While its screws are out, a nozzle panel of up to 15 kg must hang by two pins on its back, and come off when lifted by 1.5 mm. Each pin starts at the panel's rear face and passes through a 9 mm hole in a 1.21 mm frame sheet, whose near side is 5.9 mm away with the panel screwed tight and 8 mm away once the sponge gasket has sprung back; the hole's centre is 2 mm above the pin's axis. One pin may briefly carry the whole panel. The pins live in filtered air, and 1200 are needed a year.

The pin has to hook by gravity alone, so I turn it as a headed stud from stainless 304, 15 mm long, and weld it to the panel.

The 5 mm neck rests on the lower edge of the 9 mm hole. The 7 mm head then overlaps that edge by 1 mm. A 1.5 mm lift frees it.

The neck runs from 2 to 10 mm from the panel. With the gasket sprung back, the frame sheet lies between 8 and 9.2 mm, still 0.8 mm short of the head. With the panel tight, the sheet is also on the neck.

If one pin carries 150 N at 9.2 mm, the neck's root sees 150 × 7.2 / 12.3 = 88 MPa. The tip tapers to 4 mm, which helps it find the hole while both hands hold the panel. A 7 mm foot gives the weld more area than the neck would.

CAD program (build123d, mm):

```python
"""Hanger pin."""

import math
from functools import cache
from build123d import *

HANGER_HEAD = 7
HANGER_NECK = 5
HANGER_GROOVE = (2, 10)
HANGER_L = 15


def outline(plane, corners):
    """A closed sketch through (u, v) or (u, v, radius)."""
    points = [Vector(c[0], c[1]) for c in corners]
    turns = []
    for k, (point, corner) in enumerate(zip(points, corners)):
        radius = corner[2] if len(corner) > 2 else 0
        back, on = (points[k - 1] - point).normalized(), (points[(k + 1) % len(points)] - point).normalized()
        if radius:
            half = math.acos(back.dot(on)) / 2
            leg = radius / math.tan(half)
            turns.append([point + back * leg, point + (back + on).normalized() * (radius / math.sin(half) - radius), point + on * leg])
        else:
            turns.append([point])
    with BuildSketch(plane) as sketch:
        with BuildLine():
            for before, turn in zip(turns[-1:] + turns, turns):
                Line(before[-1], turn[0])
                if len(turn) > 1:
                    ThreePointArc(*turn)
        make_face()
    return sketch.sketch


def turned(profile, axis="Z", mode=Mode.ADD):
    """Revolves a closed profile of (radius, place on the axis)."""
    plane = {"X": Plane.YX, "Y": Plane.XY, "Z": Plane.XZ}[axis]
    revolve(outline(plane, profile), getattr(Axis, axis), mode=mode)


def hanger_pin_profile():
    head, neck, (near, far) = HANGER_HEAD / 2, HANGER_NECK / 2, HANGER_GROOVE
    return [(0, 0), (head, 0), (head, near), (neck, near), (neck, far), (head, far), (head, far + 2), (head - 1.5, HANGER_L), (0, HANGER_L)]


@cache
def make_hanger_pin():
    """Its neck lies in a hole of the frame sheet, and its head keeps the panel there until that is lifted."""
    with BuildPart() as pin:
        turned(hanger_pin_profile())
    return pin.part


result = make_hanger_pin()
```
